We need a catch that keeps the drone's battery seated and lets go under a thumb, 100 a year. The pack weighs 4.2 kg, and the catch must hold it even if the aircraft ends up on its back.

It mounts on two pads on the outside of the front block, with M3 inserts 28 mm apart on a level line; call that line zero height. The pads are 7.5 mm round, and their faces stand upright. The battery's back face stands 10 mm in front of them and can shift 1 mm either way. In that face is a notch 52 wide, 4 deep and 15 high. Its sill lies 71 mm up and slopes down into the pack at 15 degrees. The pack comes in from above and should click home by itself. Behind the catch there is open space for a hand. Expect spray and gloves.

One springy arm can do this without a separate spring or pivot to clog. I sinter it in nylon, lying on its edge, so that the layers run along the arm and not across it.

The arm is 48 mm wide, about 4.1 thick, and free for 68 mm from the pads' upper edge to the hook. The hook bites 3.5 mm into the notch. With the pack's play it may have to move 4.5 mm, which strains the root by 1.5 × 4.1 × 4.5/68² = 0.6%, little for this nylon. That takes about 20 N at the hook, and less at the thumb tab higher up.

The hook's underside slopes at 15 degrees like the sill, so a pack that pulls upward draws the hook in instead of pushing it off. Above the hook a long ramp lets the descending pack press the arm back. The mounting face is upright from the foot to 5 mm above the screws' line, so that it sits flat on its pads; only the arm above that leans, about 1 degree away from the pack. If the mounting face leaned too, screwing it down flat would tip the hook 72 × tan 1° = 1.3 mm toward the pack, where it would bite 4.8 mm and so press on the floor of the 4 mm notch.

CAD program (build123d, mm):

```python
"""Battery latch. A springy arm whose hook drops into the battery's notch; the thumb tab draws it back.
Drawn where it sits in the aircraft: the screws' line, the brief's zero height, is at z = 440, the pads are at y = -83, and the pack lies toward -y"""

import math
from build123d import *

DRAFT = 1
BATTERY_Y = -138
BATTERY_D = 90
BATTERY_PLAY = 1
WELL_BACK = BATTERY_Y + BATTERY_D / 2 + BATTERY_PLAY
LATCH_Y, LATCH_W, LATCH_T, LATCH_SCREWS, LATCH_ROOT, LATCH_HOOK = -83, 48, 4.2, [(-14, 440), (14, 440)], 450, 512
LATCH_BITE = 3.5
LATCH_RAKE = 15
CLEARANCE = {3: 3.4, 4: 4.5, 5: 5.5, 6: 6.6}
ON_END = (Align.CENTER, Align.CENTER, Align.MIN)
Y = Vector(0, 1, 0)
Z = Vector(0, 0, 1)


def aim(at, way, out=None):
    """A place whose z points along way and, if given, whose x along out."""
    return Location(Plane(origin=at, x_dir=out, z_dir=way))


def rod(at, way, d, length, mode=Mode.ADD):
    with Locations(aim(at, way)):
        Cylinder(d / 2, length, align=ON_END, mode=mode)


def bore(at, way, d, length):
    rod(at, way, d, length, Mode.SUBTRACT)


def rise(degrees):
    return math.tan(math.radians(degrees))


def outline(points, inset=0, plane=Plane.XY):
    """A closed polygon as a sketch, drawn in by inset."""
    turn = sum(a[0] * b[1] - a[1] * b[0] for a, b in zip(points, [*points[1:], points[0]]))
    with BuildSketch(plane) as flat:
        Polygon(*(points if turn > 0 else points[::-1]), align=None)
        if inset:
            offset(amount=-inset, kind=Kind.INTERSECTION)
    return flat.sketch


LATCH_SEATS = [aim((x, LATCH_Y, z), Y) for x, z in LATCH_SCREWS]

tip, back = WELL_BACK - BATTERY_PLAY - LATCH_BITE, LATCH_Y + LATCH_T
foot = 2 * LATCH_SCREWS[0][1] - LATCH_ROOT
face = lambda z: (LATCH_Y + (z - LATCH_SCREWS[0][1]) * rise(DRAFT), z)
seat_top = LATCH_SCREWS[0][1] + 5  # up to here the face is upright and lies flat on the pads; the arm above it leans
throat = LATCH_HOOK + (face(LATCH_HOOK)[0] - tip) * rise(LATCH_RAKE)
side = [(LATCH_Y, foot), (back, foot), (back, LATCH_ROOT), (back + 1.6, LATCH_HOOK + 22), (back + 6, LATCH_HOOK + 36), (back + 3, LATCH_HOOK + 38),
        (LATCH_Y + 1, LATCH_HOOK + 26), (tip, LATCH_HOOK + 2), (tip, LATCH_HOOK), face(throat), (LATCH_Y, seat_top)]
with BuildPart() as latch:
    extrude(outline(side, plane=Plane.YZ), amount=LATCH_W / 2, both=True)
    with Locations(*LATCH_SEATS):
        bore((0, 0, -1), Z, CLEARANCE[3], LATCH_T + 1)

result = latch.part
```
